- Job: stop an outdoor cabinet door at 105° and, when set by hand, hold it open at 90° or more.
- Datum: the hinge pin's axis, seen from above with the door shut; x along the wall, y into the cabinet.
- Pivot on the door: (280, 61). Fixed pin on the frame: (430, 95).
- Both are 8 mm shoulders, 4 mm long, under 13 mm heads. The stay lies level in that 4 mm gap.
- The door is 889 x 1,094 mm. A 30 km/h wind on it, either way, puts about 105 N along the stay.
- Rain, and rubbing at every opening.
- 4,800 a year.

From shut to 105° the distance between the pins grows from 154 to 585 mm. A flat strip with a long slot follows that without a second link. The slot is 8.4 wide, starts 5 mm short of the shut position, and its far end is the stop.

At that end a pocket runs 10 sideways and only 0.5 back. Pushed aside, the stay hooks behind the pin and holds the door at about 105°. A pocket that sloped at 45° would hold against a closing wind only: an opening wind would slide the pin out, and the next closing gust would slam the door. Here the load leans 2° from square to the pocket's walls, and even at a friction of 0.1 the pin grips up to 5.7°, so it stays in both ways.

It is laser cut from 3 mm stainless 304, because paint would rub off in the slot. The strip is 24 wide, which leaves 7.8 each side of the slot. A closing wind is the hard case, since it presses on a thin strip 584 long. With I = 2 x 7.8 x 3³ / 12 = 35 mm⁴ it buckles near 200 N, against 105 N. The 3 mm thickness leaves 1 mm of play under the heads.

The model, in build123d:

```python
"""Door stay.

The origin is the middle of the pivot hole, halfway through the thickness; x runs along the slot.
STAY_PIVOT and STAY_PIN count y from the wall's outer face, which lies 11 mm inward of the hinge pin's axis.
"""

from build123d import *

X = Vector(1, 0, 0)
Y = Vector(0, 1, 0)
CUT = Mode.SUBTRACT
T = 2  # the cabinet's sheet
LAND = 34
PIN_Y = -11
PIN_D = 8
DOOR_SWING = 105
HINGE_PLAY = 0.2
STAY_W = 24
STAY_T = 3
STAY_REACH = 48
STAY_POCKET = (-0.5, 10)  # from the slot's end; almost square to the slot, so that wind from either side leaves the pin in
STAY_PIVOT, STAY_PIN = Vector(280, T + STAY_REACH), Vector(430, LAND + T + STAY_REACH)


def mid(span):
    return sum(span) / 2


pin, width = Y * PIN_Y, PIN_D + 2 * HINGE_PLAY
shut, wide = ((STAY_PIN - pin - (STAY_PIVOT - pin).rotate(Axis.Z, -a)).length for a in (0, DOOR_SWING))
slot = (shut - 5, wide - HINGE_PLAY)
end, pocket = X * slot[1], X * slot[1] + Vector(STAY_POCKET)
with BuildPart() as part:
    with BuildSketch():
        with Locations((wide / 2, 0)):
            SlotCenterToCenter(wide + 6, STAY_W)
        with Locations(pocket):
            Circle(STAY_W / 2)
        with Locations((mid(slot), 0)):
            SlotCenterToCenter(slot[1] - slot[0], width, mode=CUT)
        SlotCenterPoint((end + pocket) / 2, pocket, width, mode=CUT)
        Circle((PIN_D + HINGE_PLAY) / 2, mode=CUT)
    extrude(amount=STAY_T / 2, both=True)

result = part.part
```
